This part presses a spray gun's handle against its seat on a robot's tool. The handle is 28 mm wide with 5 mm corners, so 18 mm of its face is flat, and it stands 16 mm proud of the seat. Two M5 screws pass on either side of it, 42 mm apart, and pull with about 2 kN each. The gun must be earthed against sparks in explosive air: a lead with an M5 ring lug ends under one screw head, and the current passes through this part into the handle. Painters take it off with gloved hands each time they wash the gun in thinner. 24 a year.

Two needs meet here: a stiff bar across the handle, and a sure electrical contact. Stainless 304 left bare gives both. It needs no coating against thinner, whereas paint or anodising would insulate the lug.

The bar is 58 x 20 x 10 mm. Over the handle the bending moment is 2 kN x (21 − 4.5) mm = 33 N m, and at 20 x 10 mm that is 99 MPa, about half of yield. At 5 mm thick it would be four times as much, and the bar would stay bent.

It is cut by laser with 4 mm corners, then tumbled so that no edge catches a glove. The two 5.5 mm holes are drilled. There is no groove: the handle's seat locates the gun, and a flat bar can be put back either way round.

CAD program (CadQuery, mm):

```python
"""Gun clamp."""

import cadquery as cq

SADDLE_W = 20
SADDLE_L = 58
CLAMP_PITCH = 42
CLAMP_T = 10
CLEAR = {3: 3.4, 4: 4.5, 5: 5.5, 6: 6.6, 8: 9, 12: 13.5, 16: 18}

CLAMP_SCREWS = [(way * CLAMP_PITCH / 2, 0) for way in (-1, 1)]

clamp = (
    cq.Workplane("XY")
    .rect(SADDLE_L, SADDLE_W)
    .extrude(CLAMP_T)
    .edges("|Z")
    .fillet(4)
    .faces(">Z")
    .workplane(origin=(0, 0, CLAMP_T))
    .pushPoints(CLAMP_SCREWS)
    .hole(CLEAR[5])
)

result = clamp
```
